The job: turn a ladle of molten aluminium from a chain sprocket, through two bearings. Distances run forward from the rear bearing's back face.

- 0 to 15: ball bearing, 25 × 52.
- 17 to 53: sprocket, 25 mm bore, chain plane at 30.
- 53 to 68: second bearing, the same size.
- 68 to 78: loose spacer ring.
- 78 to 128: ladle holder, 25 mm bore. A washer with an M6 screw clamps the stack from the front.

Both hubs have 8 mm keyways, 3.3 deep, in line with each other. The ladle's centre is at 165, and 143 mm off the axis.

Normal torque is 13 N m. If the ladle jams, the drive can push 230 N m, with 8.1 kN in the chain. The shaft may get as hot as its bearings allow, 250 °C. We need 300 a year.

A jammed ladle sets the strength. 230 N m at 143 mm is 1.6 kN, acting 104 mm in front of the front bearing's middle: 168 N m of bending. In a 25 mm shaft that gives 110 MPa, with 75 MPa of torsion, or about 170 MPa combined; the chain can bring as much at the sprocket. 42CrMo4 keeps a margin for keyways and heat.

I turn it from bar. A 31 mm collar, 2 mm wide, fills the gap between rear bearing and sprocket; everything ahead of it slides on from the front. The journals are 24.97 mm for that reason. The shaft ends 0.5 mm short of the holder's face, so the washer clamps the hubs and not the shaft.

Both keyways are 8 mm wide, 4 deep and milled in line. The sprocket's is 32 mm long, the holder's 45, because that hub is softer: the key's straight 37 mm, 3 mm high, bears on it with 166 MPa.

The model, in CadQuery:

```python
"""Wrist shaft, with Z forward along its axis. The rear bearing's back face, the brief's zero, lies at z = 42."""

import cadquery as cq

PITCH = {3: 0.5, 4: 0.7, 5: 0.8, 6: 1, 8: 1.25, 10: 1.5, 12: 1.75, 16: 2}
LEAD_IN = 0.5  # chamfer on shafts, spigots and seats
SLIDE = 0.03  # clearance of a hub or bearing ring that is slid on and then clamped, taken off the shaft

KEY = (8, 7, 32, 4)
HOLDER_KEY = (8, 7, 45, 4)
BEARING = (25, 52, 15)  # 6205
HUB_LONG = 23
HUB_SHORT = 13
FOREARM_CHAIN = 72
SHAFT_D = 25
RING_L = 10
JOURNAL_D = SHAFT_D - SLIDE
KEY_OFFSET = (HUB_LONG - HUB_SHORT) / 2
SHAFT_SHORT = 0.5  # the end washers clamp the hubs, not the shaft
FOREARM_BACK = 54
HOUSING_SPIGOT = 3
SPIGOT_IN = FOREARM_BACK + HOUSING_SPIGOT
WRIST_REAR_BEARING, WRIST_FRONT_BEARING = SPIGOT_IN - BEARING[2], FOREARM_CHAIN + HUB_LONG
HOLDER_BACK = WRIST_FRONT_BEARING + BEARING[2] + RING_L
HOLDER_FRONT = 176
HOLDER_SINK = (36, 6)
HOLDER_FLOOR = HOLDER_FRONT - HOLDER_SINK[1]
WRIST_SHAFT_KEYS = {FOREARM_CHAIN + KEY_OFFSET: KEY, (HOLDER_BACK + HOLDER_FLOOR) / 2: HOLDER_KEY}


def turn(d, z0, z1):
    """A round piece from z0 to z1, with a lead-in at both ends."""
    return cq.Workplane("XY", origin=(0, 0, z0)).circle(d / 2).extrude(z1 - z0).faces("|Z").edges().chamfer(LEAD_IN)


def end_hole(shaft, d=6, depth=19):
    """The M6 hole for the end washer of a chain shaft."""
    lead = PITCH[d]
    return shaft.faces(">Z").workplane(origin=(0, 0, 0)).cboreHole(d - lead, d, depth, depth + 3 * lead)


def keyways(shaft, d, keys):
    """Closed keyways on the +X side of a shaft, for the key at each level."""
    for z, (width, _, length, depth) in keys.items():
        shaft = shaft.cut(cq.Workplane("YZ", origin=(d / 2 - depth, 0, z)).slot2D(length, width, 90).extrude(depth))
    return shaft


shaft = turn(JOURNAL_D, WRIST_REAR_BEARING, HOLDER_FLOOR - SHAFT_SHORT)
shaft = shaft.union(turn(31, SPIGOT_IN, FOREARM_CHAIN - HUB_SHORT))
shaft = keyways(shaft, SHAFT_D, WRIST_SHAFT_KEYS)
result = end_hole(shaft)
```
